A buffer chamber in a laboratory tank is closed by a flat, brittle plate that the user clamps on before each run. This seal goes between them.

- Groove: 4.3 mm wide and 3.1 mm deep, a U with its legs 90 mm apart on centre, 75 mm high, corners 11 mm radius on the centreline.
- The plate stops between 0 and 0.2 mm from the grooved face.
- Two spring clamps press the plate over the legs, centred 29.5 mm below their upper ends. They give 37 N each, or 29 N with a thin gel. The plate can pivot about the upper end.
- Hold back salty buffer filled to the legs' upper ends, 75 mm over the bottom run, up to 45 °C, run after run.
- Rinsed in water and mild detergent; it must stay in the groove when the plate comes off.
- 6,000 a year.

The clamps are weak and act high on the plate, so the seal has to be very soft. I use closed-cell silicone sponge that pushes back with about 35 kPa at a quarter's squeeze.

A round cord of 4.5 mm is squeezed 27% with the plate 0.2 mm off, and 31% when it touches. Its section is 15.9 mm², but the closed groove offers only 4.3 × 3.3 = 14.2 mm². Solid rubber could not go in; sponge gives up the volume. The cord is also 0.2 mm wider than the groove, which holds it there when the plate is removed.

At most 0.15 N per mm of cord makes 1,860 N mm about the plate's upper pivot. The clamps offer 2 × 37 × 29.5 = 2,180 N mm, but only 1,710 with thin gels. There the bottom run will be squeezed a little less, which must be tested.

It is moulded as a U, so the corners lie in the groove unstrained.

CAD program (CadQuery, mm):

```python
"""Gasket. Soft closed-cell silicone sponge cord (0.25 g/cm3, 35 kPa at a quarter's squeeze), drawn as it is before groove and plate squeeze it.
Z is measured from the bench under the tank: the legs' upper ends are at 112, the bottom run's centreline at 37."""

import cadquery as cq

DECK_Z = 112
CORNER_X = 34
CORNER_Z = 48
GASKET_R = 11
CORD_D = 4.5

x, z = CORNER_X + GASKET_R, CORNER_Z - GASKET_R
path = (
    cq.Workplane("XZ")
    .moveTo(-x, DECK_Z)
    .lineTo(-x, z + GASKET_R)
    .tangentArcPoint((-x + GASKET_R, z), relative=False)
    .lineTo(x - GASKET_R, z)
    .tangentArcPoint((x, z + GASKET_R), relative=False)
    .lineTo(x, DECK_Z)
)
gasket = cq.Workplane("XY", origin=(-x, 0, DECK_Z)).circle(CORD_D / 2).sweep(path)

result = gasket
```
